This part bridges the two ends of a roller pump and carries its tube cassette. Datum: middle of the rotor; x along it, y sideways, z up.

- It rests at z 24 on a front end piece (x -66 to -46) and a rear mount (x 46 to 74). At x 74 the mount rises as a wall, up to z 38. Dowels of 3 mm stand 4 mm proud at x -51.5, y ±13 and x 67, y ±20. Threads: M3 at x -61, y ±17; M4 at x 53, y 0 and x 67, y ±10.
- On each side a cassette block, 95.6 mm long, slides in sideways. Its base sits at z 27.5 and its inner face at y 9.7. Its inner corners are cut back to x ±44.5, out to y 15.1. Toes at x ±35 to ±38.7 must hook under something that ends at y 15, with its underside at z 24.
- Tubes, 3 mm, hang at y ±19, x up to ±31.5.
- A 3 mm marker rivet goes at x 37, y -4.

A hand may push the front end up with 50 N. It is wiped with ethanol.

The bridge must locate both end pieces and leave its sides open for the tubes. One bar, 140.5 x 48 x 8 mm, is milled from aluminium 6061 and anodised.

Each side has two steps. The upper pocket, 96 mm long, seats a cassette block with 0.2 mm at each end and leaves a spine 19 mm wide between the blocks. The lower cut, 84 mm long, lets the tubes pass and leaves a ledge 3.5 mm thick out to y 15, which the toes hook under. Beyond that cut the seat keeps its full width, so the blocks cannot tip outwards.

The spine and ledges carry the bending: 50 N x 93 mm gives about 24 MPa at the marker's hole, and the front end moves about 0.3 mm.

Dowel holes are 0.01 mm over size, so the top lifts off for service. They already fix its place, so its rear end stops at x 73.5 (`roof_end`), 0.5 mm short of the mount's wall: with no gap there, a bar that is slightly long would not go on. Screw heads are sunk; the front pair lies 1.5 mm below the top face, to be covered with plugs.

The part in FreeCAD (millimetres):

```python
"""Pump top."""

import FreeCAD as App
import Part
from FreeCAD import Vector

UP = Vector(0, 0, 1)
DOWN = Vector(0, 0, -1)
CLEAR = {2.2: 2.5, 2.5: 2.9, 3: 3.4, 4: 4.5}
slip = 0.01  # dowel holes are reamed this much over size
pump_half = 24
pump_front = -67
roof, ledge, pump_top, spine_half, ledge_half, seat_half, gap_half = 24, 27.5, 32, 9.5, 15, 48, 42
roof_end = 73.5  # 0.5 short of the mount's wall, as the dowels fix its place
nose_screws, plug_d, plug_t = [(-61, y, pump_top) for y in (-17, 17)], 9, 1.5
roof_screws = [(53, 0, pump_top), (67, -10, pump_top), (67, 10, pump_top)]
nose_dowels, mount_dowels = ([(x, s * y, roof) for s in (-1, 1)] for x, y in ((-51.5, 13), (67, 20)))
dowel_d, dowel_l, dowel_sunk = 3, 10, 6
key_at = (37, -4, pump_top)


def block(x, y, z, r):
    """A box between two limits on each axis, its upright edges rounded."""
    box = Part.makeBox(x[1] - x[0], y[1] - y[0], z[1] - z[0], Vector(x[0], y[0], z[0]))
    return box.makeFillet(r, [e for e in box.Edges if e.BoundBox.ZLength > 1])


def both(half):
    return -half, half


def holes(points, d, deep, out=UP):
    """Cutters for holes that go in against the direction out."""
    return [Part.makeCylinder(d / 2, deep, Vector(*p), out * -1) for p in points]


def dowelled(points, d, deep, out, fit):
    return holes(points, d + fit, deep, out) + holes(points, d - 0.2, deep + 1, out)


lid = block((pump_front, roof_end), both(pump_half), (roof, pump_top), 1)

for side in (
    block(both(seat_half), (spine_half, 2 * pump_half), (ledge, pump_top), 3.2),
    block(both(gap_half), (ledge_half, 2 * pump_half), (roof, ledge), 3.2),
):
    lid = lid.cut(side).cut(side.rotated(Vector(0, 0, 0), UP, 180))

cutters = dowelled(nose_dowels + mount_dowels, dowel_d, dowel_l - dowel_sunk + 0.5, DOWN, slip)
cutters += holes(nose_screws, CLEAR[3], pump_top - roof) + holes(nose_screws, plug_d, 3 + plug_t)
cutters += holes(roof_screws, CLEAR[4], pump_top - roof) + holes(roof_screws, 8, 4)
cutters += holes([key_at], 3, pump_top - roof)
for cutter in cutters:
    lid = lid.cut(cutter)

result = lid.removeSplitter()
Part.show(result)
```
